Behind the turning disc of a crane's door gripper stands a fixed plate that holds the index pin and one end stop. From the disc's axis (x left, y up), it is welded round a hub of 89.8 mm diameter, and two level webs meet its back: one at y = −44 to −29, from x = 46 to 85, the other at y = 45 to 55, from x = −18 to 85. The index plunger has an M24×2 thread and engages holes at 100 mm radius, straight below the axis; the stop is an M10 screw at x = 67, y = 0. The disc's back is 27 mm ahead of the webs' ends, the plunger holds 0.5 kN m, and 30 machines are built a year.

At 100 mm radius, 0.5 kN m pushes sideways on the plunger with 5 kN. The plate is 12 mm S355, which gives the M24×2 thread six turns and leaves 15 mm to the disc for the stop's 10 mm head.

Except at the top, the outline follows what is fixed to it. On the left it extends to x = 88, so both webs can be welded over their full width. On the right it needs only 58 mm. Below, a 70 mm wide tongue reaches down to 126 mm and leaves 14 mm of steel under the plunger's thread. Above the upper web nothing is fixed: the plate could end at y = 70, and the 56 mm beyond that add 0.6 kg.

A 90 mm hole takes the hub with 0.1 mm all round for the weld. Everything lies in one plane, so the plate is laser-cut, with 10 mm corners, and then tapped for plunger and stop.

The part in CadQuery (millimetres):

```python
"""Face plate."""

import cadquery as cq

HUB_D = 90
FACE_T = 12
INDEX_R = 100
BEAM_STOP_R = 67
INDEX_THREAD = 24

result = (
    cq.Workplane("XY")
    .polyline([(-35, -126), (35, -126), (88, -60), (88, 70), (35, 126), (-35, 126), (-58, 95), (-58, -95)])
    .close()
    .extrude(FACE_T)
    .edges("|Z")
    .fillet(10)
    .faces(">Z")
    .workplane(origin=(0, 0, 0))
    .pushPoints([(0, 0)])
    .hole(HUB_D)
    .pushPoints([(0, -INDEX_R)])
    .hole(INDEX_THREAD)
    .pushPoints([(BEAM_STOP_R, 0)])
    .hole(10)
)
```
